A hand lifts a sideboard's slatted shutter by this handle, with up to 25 N, and draws it down again. It sits on the flat show face of the shutter's wooden bottom rail, 39 mm high, whose two 4.5 mm holes are 64 mm apart; M4 screws come through from behind and stand 7.7 mm out of the face. The case's front edge lies 25.5 mm in front of that face and nothing may project past it, and fingers handle the piece daily, on 300 sideboards a year.

Fingers need room behind the handle, and the case allows 25.5 mm in all. A bow of 8 mm brass rod whose centre line stands 20 mm out reaches 24 mm and leaves 16 mm for the fingers.

One bent rod needs no joints and no mould. The corners have a centre-line radius of 8 mm, one rod diameter, which annealed brass takes. That leaves each foot straight for 12 mm, enough for an M4 thread 9 mm deep with 2 mm of wall around it. The screws engage by 7.7 mm, nearly two diameters.

The feet are tapped after bending, so the 64 mm between the threads is set in the jig and not by the bend. The piece is then tumbled smooth and nickel plated.

The model, in CadQuery:

```python
"""Pull. A bow of annealed rod that stands on z = 0."""

import cadquery as cq

PULL_D = 8
PULL_CENTRES = 64
PULL_OUT = 20
PULL_R = 8
M4 = 4
M4_TAP = 9

PULL_X = (-PULL_CENTRES / 2, PULL_CENTRES / 2)

left, right = PULL_X
path = (
    cq.Workplane("XZ")
    .moveTo(left, 0)
    .lineTo(left, PULL_OUT - PULL_R)
    .tangentArcPoint((left + PULL_R, PULL_OUT), relative=False)
    .lineTo(right - PULL_R, PULL_OUT)
    .tangentArcPoint((right, PULL_OUT - PULL_R), relative=False)
    .lineTo(right, 0)
)
pull = cq.Workplane("XY").moveTo(left, 0).circle(PULL_D / 2).sweep(path)

holes = (
    cq.Workplane("XY")
    .pushPoints([(x, 0) for x in PULL_X])
    .circle(M4 / 2)
    .extrude(M4_TAP)
)

result = pull.cut(holes)
```
